Half of a clamp that ties a crossbar's end to a drone's leg. The other half is its mirror image across the plane through both tubes. Datum: where the two axes meet.

- Leg: tube of 18 mm, running through, 14.7 degrees off square to the crossbar.
- Crossbar: tube of 18 mm, ending 13.4 mm from the leg's axis.
- Both tubes are drilled for M3, square to the dividing plane: the leg at the datum, the crossbar 20 mm from it.
- The clamp must hold slack while the legs are lined up, then grip both tubes.
- Load: 115 N across the crossbar's end when the towed line snags.
- Outdoors, knocks from landing.
- 400 a year of this hand and 400 of the other.

A skew joint in two hands would need two mould cavities. At 400 a year of each, powder printing in PA12 avoids them, and nylon takes knocks well.

Walls round the tubes are 2.2 to 2.5 mm. The shell stops 0.4 mm short of the dividing plane, so the pair has a 0.8 mm gap and the screws close it on the tubes, not on itself. Both screws also pass through the tubes, so the joint can't slide off if the grip loosens.

The crossbar's socket ends 12.8 mm from the leg's axis. That leaves a web of at least 1.1 mm beside the leg's bore, and 0.6 mm of room for the bar's end. Bosses of 8 mm rise to 12 mm from the dividing plane and give the screws' nuts a flat seat above the round shell.

CAD program (FreeCAD, mm):

```python
"""Left tee shell."""

import math

import FreeCAD as App
import Part
from FreeCAD import Vector

ARM_Z = 466
CLEAR = {2.5: 2.9, 3: 3.4, 4: 4.5, 6: 6.6}
LEG_D = 18
COLLAR_X = 200
LCOLLAR_FOOT = -29
LEG_X = COLLAR_X * math.cos(math.radians(45))
SOCKET_PITCH = 22
SOCKET_FLOOR = 4
SOCKET_Z = ARM_Z + LCOLLAR_FOOT
KNEE_Z = 355
SKID_X = 235
SKID_Z = 21
TOE_Y = 274
TEE_D, TEE_L, TEE_REACH, TEE_GAP, TEE_SCREW_X, TEE_BOSS = 23, 24, 30, 0.8, 20, (8, 12)
TEE_FLOOR = 12.8  # of the crossbar's socket, from the leg's axis: it leaves a web of 1.1 and clears the bar's end by 0.6
LEG_TOP = Vector(LEG_X, -LEG_X - SOCKET_PITCH / 2, SOCKET_Z - SOCKET_FLOOR)
LEG_KNEE = Vector(LEG_TOP.x, LEG_TOP.y, KNEE_Z)
LEG_TOE = Vector(SKID_X, -TOE_Y, SKID_Z)
LEG_WAY = (LEG_TOE - LEG_KNEE).normalize()
TEE_LEAN = math.asin(LEG_WAY.x)


def make_right_tee_shell():
    """Half of the clamp between a leg and a crossbar; both axes lie in XZ."""
    leg_axis = Vector(-math.sin(TEE_LEAN), 0, math.cos(TEE_LEAN))
    bar_axis = Vector(-1, 0, 0)
    screw_axis = Vector(0, 1, 0)

    sleeve = Part.makeCylinder(TEE_D / 2, TEE_L, leg_axis * (-TEE_L / 2), leg_axis)
    bar_sleeve = Part.makeCylinder(TEE_D / 2 - 0.3, TEE_REACH, Vector(0, 0, 0), bar_axis)
    bosses = [
        Part.makeCylinder(TEE_BOSS[0] / 2, 2 * TEE_BOSS[1], Vector(x, -TEE_BOSS[1], 0), screw_axis)
        for x in (0, -TEE_SCREW_X)
    ]
    body = sleeve.multiFuse([bar_sleeve] + bosses).removeSplitter()

    body = body.cut(Part.makeCylinder(LEG_D / 2, 2 * TEE_L, leg_axis * -TEE_L, leg_axis))
    body = body.cut(Part.makeCylinder(LEG_D / 2, TEE_REACH, Vector(-TEE_FLOOR, 0, 0), bar_axis))
    for x in (0, -TEE_SCREW_X):
        body = body.cut(Part.makeCylinder(CLEAR[3] / 2, 2 * TEE_D, Vector(x, -TEE_D, 0), screw_axis))

    half = Part.makeBox(100, 50, 100, Vector(-50, -50 - TEE_GAP / 2, -50))
    return body.common(half).removeSplitter()


result = make_right_tee_shell().mirror(Vector(0, 0, 0), Vector(0, 1, 0))
Part.show(result)
```
